Design the minus terminal of a welding gun: 2.74 kA steady, from a flexible shunt to the fixed arm. It also spaces the two cheeks that hold the arm. 120 a year.

Datum: fulcrum; x right, u rearward, v up.
- Cheeks: inner faces x = ±17, lower edge v = -56. M8 bolts cross at (u, v) = (70, -44) and (98, -44), 8 mm dowels at (84, -44) and (108, -27).
- Arm: its back is at u = 102; two M8 screws at x = ±9.5, v = -6 draw it rearward.
- Shunt end: 28 × 56, centred at x = -84, u = 83, against a face at v = -76 from below; M8 at u = 69 and 97.
- Left cheek's ear, x = -40 to -63: its hollow, radius 20 about (82, -76), widens downward.
- Live lever, x = ±27: when open, its flank runs from (60, -56) to (79, -88), and 2 mm further on its buffer.
- Push rod: x = ±18, below v = -80.
- Actuator's nose, insulated from the cheeks: x = ±42; as it swings it stays behind u = 104 and, as far back as u = 116, below v = -62.
- Frame's left leg, insulated too: x = -46 to -60, rear edge u = 50. The cheeks float 1° either way about the fulcrum.

Never touch lever, rod, nose or frame.

One piece of copper, milled from solid, avoids extra joints in the current's path; tin protects its contact faces. A 34 mm wide block fills the gap between the cheeks and takes their bolts and dowels. Its front stops at u = 63, 3 mm from the open lever. A 14 mm upright rises behind the arm to v = 4 for the arm's screws; the dowel at its root leaves 204 mm², or 13.4 A/mm².

A stem drops below the cheeks to an 18 mm thick strap, which runs left to the shunt. It is 19 mm wide between lever and nose. That is 342 mm², or 8.0 A/mm², at its narrowest. From x = -22 outward, clear of the push rod, a rib 12 mm deep adds section underneath. Past the lever the strap widens forward to u = 55, and it is cut back to u = 89 at the ear. It ends in a pad 56 mm long for the shunt. The rib ends 2 mm short of this pad, at x = -65. Run on to x = -67, its rear corner would meet the pad only along a line, from u = 94.5 to 100, with no metal across it.

The model, in CadQuery:

```python
"""Fixed terminal."""

import math
import cadquery as cq

LEAD_IN = 0.5  # chamfer at the mouth of every seat
CLEARANCE = {3: 3.4, 4: 4.5, 5: 5.5, 6: 6.6, 8: 9, 10: 11}
BOLT_PITCH = 19  # of two M8 screws with their washers
SLOT_HALF = 17
JAW_FAR = 102
CHEEK_BOTTOM = -56
TIE_BOLTS = [(70, -44), (98, -44)]
CHEEK_DOWELS = [(84, -44), (108, -27)]
CHEEK_DOWEL_D = 8
FOIL_W = 56
FOIL_END_L = 28
FOIL_PITCH = 28
MINUS_U = 83
MINUS_END_X = -84
SPACER_U, SPACER_TOP, UPRIGHT_TOP, ARM_SCREW_V = (63, 116), -33, 4, -6
STRAP_V, STRAP_U, STRAP_STEPS, STRAP_RIB_U, STRAP_RIB_X, STRAP_RIB_T = (-76, -58), (77, 96), (-31, -41, -67), (85, 100), -22, 12  # it winds past lever and ear, and leaves the lever's buffer room to give
STRAP_NECK_U = 89
Z = cq.Vector(0, 0, 1)


def belt(plane, stations):
    """A wire of arcs and their tangents. Stations run anticlockwise: (centre, centre, radius), negative where hollow."""
    runs = []
    for (*start, r0), (*end, r1) in zip(stations, stations[1:] + stations[:1]):
        start, end = cq.Vector(*start), cq.Vector(*end)
        span = end - start
        along, sine = span.normalized(), (r0 - r1) / span.Length
        out = along.cross(Z) * math.sqrt(1 - sine**2) + along * sine
        runs.append((start + out * r0, end + out * r1, out, end, r1))
    wire = plane.moveTo(runs[0][0].x, runs[0][0].y)
    for (start, end, out, centre, radius), (after, _, turned, _, _) in zip(runs, runs[1:] + runs[:1]):
        if (end - start).Length > 1e-6:
            wire = wire.lineTo(end.x, end.y)
        if (after - end).Length > 1e-6:
            middle = centre + (out + turned).normalized() * radius
            wire = wire.threePointArc((middle.x, middle.y), (after.x, after.y))
    return wire.close()


def outline(plane, corners):
    """A wire through corners, anticlockwise: (a, b), or (a, b, radius) where it is rounded."""
    stations = []
    for before, corner, after in zip(corners[-1:] + corners, corners, corners[1:] + corners[:1]):
        here = cq.Vector(*corner[:2])
        into = (here - cq.Vector(*before[:2])).normalized()
        out = (cq.Vector(*after[:2]) - here).normalized()
        radius = math.copysign(corner[2], into.cross(out).z) if corner[2:] else 0
        centre = here + Z.cross(into + out) * (radius / (1 + into.dot(out)))
        stations.append((centre.x, centre.y, radius))
    return belt(plane, stations)


(near, far), (bottom, top), (front, rear), (past_clevis, at_ear, past_ear) = SPACER_U, STRAP_V, STRAP_U, STRAP_STEPS
tip, pad = MINUS_END_X - FOIL_END_L / 2, (MINUS_U - FOIL_W / 2, MINUS_U + FOIL_W / 2)

corners = [(near, CHEEK_BOTTOM), (front, CHEEK_BOTTOM), (front, top), (rear, top), (rear, CHEEK_BOTTOM), (far, CHEEK_BOTTOM), (far, UPRIGHT_TOP), (JAW_FAR, UPRIGHT_TOP), (JAW_FAR, SPACER_TOP), (near, SPACER_TOP)]
terminal = cq.Workplane("YZ").polyline(corners).close().extrude(SLOT_HALF, both=True)

strap = [(SLOT_HALF, front), (SLOT_HALF, rear), (at_ear, rear, 2), (at_ear, STRAP_NECK_U, 5.5), (past_ear, STRAP_NECK_U, 5.5), (past_ear, pad[1], 2), (tip, pad[1], 2), (tip, pad[0], 2), (past_clevis - 2, pad[0], 8), (past_clevis - 2, front, 5.5)]
terminal = terminal.union(outline(cq.Workplane("XY", origin=(0, 0, bottom)), strap).extrude(top - bottom))

rib = [(past_ear + 2, STRAP_RIB_U[0]), (STRAP_RIB_X, STRAP_RIB_U[0], 2), (STRAP_RIB_X, rear), (at_ear, rear, 10), (at_ear - 8, STRAP_RIB_U[1], 5), (past_ear + 2, STRAP_RIB_U[1])]  # stops short of the pad, which its corner would meet only along a line
terminal = terminal.union(outline(cq.Workplane("XY", origin=(0, 0, bottom)), rib).extrude(-STRAP_RIB_T))

cheek = cq.Workplane("YZ", origin=(SLOT_HALF, 0, 0))
terminal = terminal.copyWorkplane(cheek).pushPoints(TIE_BOLTS).hole(CLEARANCE[8])
terminal = terminal.copyWorkplane(cheek).pushPoints(CHEEK_DOWELS).cskHole(CHEEK_DOWEL_D, CHEEK_DOWEL_D + 2 * LEAD_IN, 90)
terminal = (
    terminal.copyWorkplane(cq.Workplane("XZ", origin=(0, JAW_FAR, ARM_SCREW_V)))
    .rarray(BOLT_PITCH, 1, 2, 1)
    .hole(CLEARANCE[8])
)
terminal = (
    terminal.copyWorkplane(cq.Workplane("XY", origin=(MINUS_END_X, MINUS_U, top)))
    .rarray(1, FOIL_PITCH, 1, 2)
    .hole(CLEARANCE[8])
)

result = terminal
```
